The outer face of a toy robot's drive wheel is a decorative cover that a child will pull at with 90 N. It closes a hub whose rim has a 45 mm bore; take the rim's outer face as zero. Two 2.2 mm screws come from the hub's back, 13 mm either side of the centre, through seats that end 3.6 mm below zero, and their tips reach 1.6 mm above it. In the centre a push-on nut, its flat rim 7.4 to 9.7 mm across and its outer face 0.8 mm above zero, lies loose on the hub. The finished wheel is pushed onto its axle, and the cover must then back that nut; the axle's end comes to 3.8 mm. Nothing may reach the 55 mm rolling diameter. The line uses 400,000 a year, and the outside must look clean.

The screws come from behind, so none shows in the face. Two bosses reach down to the hub's seats and take about 5 mm of screw each, 3 mm of it full thread. A straight pull of 90 N puts 45 N on each. But a child gets hold of the edge, and the cover then levers on the far side of the hub's rim, 24 mm from the centre: 90 x (27 + 24) / (13 + 24) = 124 N on the nearer screw at worst. Its thread strips from the ABS, at 20 MPa in shear, at about 3.14 x 2.2 x 3 x 20 = 410 N, so it holds.

A dome 7.2 mm high with a 1.7 mm wall clears the axle's end by 1.7 mm. Its edge is 54 mm across, so it stays 0.5 mm off the floor. A spigot 1.8 mm deep centres it in the hub's bore, with about 0.2 mm of play all round.

The ring in the middle does the hidden job. It is 9.6 mm outside and 7.4 inside, and ends right at the nut's rim, so pushing on the wheel drives the nut over the axle.

It is moulded in ABS and parted at the rim. A 1.7 mm face bears walls of about 1 mm behind it without sink marks. Left solid, the edge over the spigot would be some 3 mm thick and miss the clean outside, with a sink too deep for a texture to hide. So it is cored from below: a groove round the spigot, 1.3 mm deep beside it and rising to nothing 3 mm further out, leaves the edge about 1.7 mm thick, and the spigot's own wall is 1 mm. A dozen 1 mm ribs across the groove keep the cover's seat on the hub's rim. The tread's six soft keys are let into that rim, so the ribs stand 15° to either side of them, on hard plastic. The bosses' walls are 1.5 mm thick where they meet the face, and from a polished cavity they too would miss the clean outside. So the dome's cavity has a fine spark-eroded texture of about 2 µm Ra in place of a polish, to hide these fainter sinks. The crescent, 0.6 mm deep, and a small nick are formed in the same stroke and make the wheel's turning visible. Their walls have 2° of draft, as straight ones would scuff on leaving the textured cavity.

The model, in build123d:

```python
"""Wheel cap. z runs outward from the hub's back, so the rim's outer face, the brief's zero, lies at z = 7."""

import math
from build123d import *

DRAFT = 0.7  # bosses, ribs and bores
LEAST_DRAFT = 0.55  # long cores
MARK_DRAFT = 2  # sunk marks in the face, whose cavity is textured
LEAD_IN = 0.3  # chamfer at the mouth of a bore
PILOT_D = 1.75
SLIM_BOSS_D = 4.4
TREAD_TO = 7
CAP_R, CAP_EDGE, CAP_TOP, CAP_WALL = 27, 1.1, 14.2, 1.7
CRESCENT_CHORD, CRESCENT_TOP, CRESCENT_W, CRESCENT_DEPTH = 17.6, 21.6, 28.5, 0.6
CAP_NICK = (19, 24.4)
HUB_RIM_R = 24
HUB_WALL = 1.5
HUB_BOSS_H = 7.6
NUT_D = 9.7
NUT_RIM_D = 7.4
NUT_T = 0.2
CAP_SCREW_R = 13
CAP_SEAT = 3.4
GROOVE_W, GROOVE_DEPTH, GROOVE_RIBS, GROOVE_RIB = 3, 1.3, 12, 1  # the groove round the spigot, and the ribs across it


def slope(degrees):
    return math.tan(math.radians(degrees))


def pin(tip, root, d, draft=DRAFT):
    """A round boss or core pin, d across at its tip and wider toward its root."""
    way = Vector(root) - Vector(tip)
    plane = Plane(tip, z_dir=way)
    if not draft:
        return Solid.make_cylinder(d / 2, way.length, plane)
    return Solid.make_cone(d / 2, d / 2 + way.length * slope(draft), way.length, plane)


def lead_in(mouth, bottom, d):
    """The chamfer at the mouth of a hole."""
    return Solid.make_cone(d / 2 + LEAD_IN, d / 2 - LEAD_IN, 2 * LEAD_IN, Plane(mouth, z_dir=Vector(bottom) - Vector(mouth)))


def pilot(mouth, bottom):
    """The cored hole for a thread-forming screw."""
    hole = pin(bottom, mouth, PILOT_D - 2 * math.dist(mouth, bottom) * slope(LEAST_DRAFT), LEAST_DRAFT)
    return hole.fuse(lead_in(mouth, bottom, PILOT_D))


def cap_dome(inset, base):
    with BuildPart() as dome:
        with BuildSketch(Plane.XZ):
            with BuildLine():
                rim = (CAP_R - 0.2 - inset * 0.45, TREAD_TO + CAP_EDGE - inset * 0.9)
                TangentArc((0, CAP_TOP - inset), rim, tangent=(1, 0))
                Polyline(rim, (rim[0] + 0.2, base), (0, base), (0, CAP_TOP - inset))
            make_face()
        revolve(axis=Axis.Z)
    return dome.part.solid()


spigot = HUB_RIM_R - HUB_WALL - 0.2
with BuildPart() as cap:
    add(cap_dome(0, TREAD_TO))
    fillet(cap.edges().filter_by(GeomType.CIRCLE).filter_by_position(Axis.Z, TREAD_TO + 0.5, TREAD_TO + 2), 1)
    # The edge is cored from below; ribs keep its seat on the hub's rim, 15 degrees to either side of the tread's soft keys
    add(Solid.make_cone(spigot + GROOVE_W, spigot - 0.1, GROOVE_DEPTH, Plane.XY.offset(TREAD_TO)), mode=Mode.SUBTRACT)
    with BuildSketch(Plane.XY.offset(TREAD_TO)):
        with PolarLocations(spigot + GROOVE_W / 2, GROOVE_RIBS, 15):
            Rectangle(GROOVE_W + 0.4, GROOVE_RIB)
    extrude(amount=GROOVE_DEPTH + 0.2, taper=-DRAFT)
    add(pin((0, 0, TREAD_TO - 1.8), (0, 0, TREAD_TO + GROOVE_DEPTH + 0.2), 2 * spigot - 0.1))
    chamfer(cap.faces().sort_by(Axis.Z)[0].edges(), LEAD_IN)
    add(cap_dome(CAP_WALL, 0) & pin((0, 0, CAP_TOP), (0, 0, 0), 2 * (spigot - 1.1)), mode=Mode.SUBTRACT)
    for y in (CAP_SCREW_R, -CAP_SCREW_R):  # screw bosses
        add(pin((0, y, CAP_SEAT), (0, y, CAP_TOP), SLIM_BOSS_D) & cap_dome(CAP_WALL / 2, 0))
        add(pilot((0, y, CAP_SEAT), (0, y, CAP_TOP - 3.5)), mode=Mode.SUBTRACT)
    rim, top = (0, 0, HUB_BOSS_H + NUT_T), (0, 0, CAP_TOP - CAP_WALL / 2)  # a ring backs the nut while the axle is pushed through it
    add(pin(rim, top, NUT_D - 0.1) - pin(top, rim, NUT_RIM_D - 0.1))
    with BuildSketch(Plane.XY.offset(TREAD_TO), mode=Mode.PRIVATE) as marks:  # the sunk crescent, and a nick opposite
        with BuildLine():
            Line((-CRESCENT_W / 2, CRESCENT_CHORD), (CRESCENT_W / 2, CRESCENT_CHORD))
            ThreePointArc((CRESCENT_W / 2, CRESCENT_CHORD), (0, CRESCENT_TOP), (-CRESCENT_W / 2, CRESCENT_CHORD))
        make_face()
        fillet(marks.vertices(), 0.35)
        with Locations((0, -sum(CAP_NICK) / 2)):
            SlotOverall(CAP_NICK[1] - CAP_NICK[0], 0.8, rotation=90)
    add(extrude(marks.sketch, 10, dir=(0, 0, 1), taper=-MARK_DRAFT, mode=Mode.PRIVATE) - cap_dome(CRESCENT_DEPTH, 0), mode=Mode.SUBTRACT)

result = cap.part
```
